Four upright columns carry a work fixture above a milling machine, and each needs a base, eight a year in all. The column is a 200 mm square steel tube, capped at its top, with eight gussets that reach 45 mm out from its faces, 62 mm either side of each face's centre. The bed below offers six M10 threads at x = ±125 and y = −125, 0 and 125 mm from the column's axis, and room for 10 mm dowels at (0, ±125); the column must stand square under 300 N of side force 1,000 mm above the bed.

The gussets end 145 mm from the axis, so a 300 mm square plate leaves 5 mm for their end welds and 19.5 mm of edge beyond the screw holes. It is laser cut from 15 mm S235 and welded to tube and gussets.

Welding pulls the plate hollow, and a hollow foot would lean the column when it is screwed down. The underside is therefore ground flat afterwards, which leaves 14.5 mm. The load asks for little: 300 N m over 275 mm lifts one row of three screws with 1.1 kN, and the plate bends at under 3 MPa.

Six 11 mm holes let the column be shifted into place, and two 10 mm dowels then fix it. The dowels' holes are left out of the laser cutting: they are drilled and reamed through foot and bed together, once the column is aligned and screwed down. A 40 mm hole in the middle vents the tube during welding and stress relief.

The part in build123d (millimetres):

```python
"""Column foot."""

from build123d import *

CLEAR = {4: 4.5, 5: 5.5, 6: 6.6, 8: 9, 10: 11}  # clearance holes
COLUMN_FOOT, COLUMN_GRID, COLUMN_VENT, PLATE_R = 300, 125, 40, 5
COLUMN_PLATE = 14.5
COLUMN_DOWEL_D = 10  # two in each foot, drilled and reamed together with the bed, not laser cut
COLUMN_HOLES = [(i * COLUMN_GRID, j * COLUMN_GRID) for i in (-1, 1) for j in (-1, 0, 1)]
COLUMN_DOWELS = [(0, side * COLUMN_GRID) for side in (-1, 1)]

with BuildPart() as foot:
    with BuildSketch():
        RectangleRounded(COLUMN_FOOT, COLUMN_FOOT, PLATE_R)
        Circle(COLUMN_VENT / 2, mode=Mode.SUBTRACT)
        with Locations(*COLUMN_HOLES):
            Circle(CLEAR[10] / 2, mode=Mode.SUBTRACT)
        with Locations(*COLUMN_DOWELS):
            Circle(COLUMN_DOWEL_D / 2, mode=Mode.SUBTRACT)
    extrude(amount=COLUMN_PLATE)

result = foot.part
```
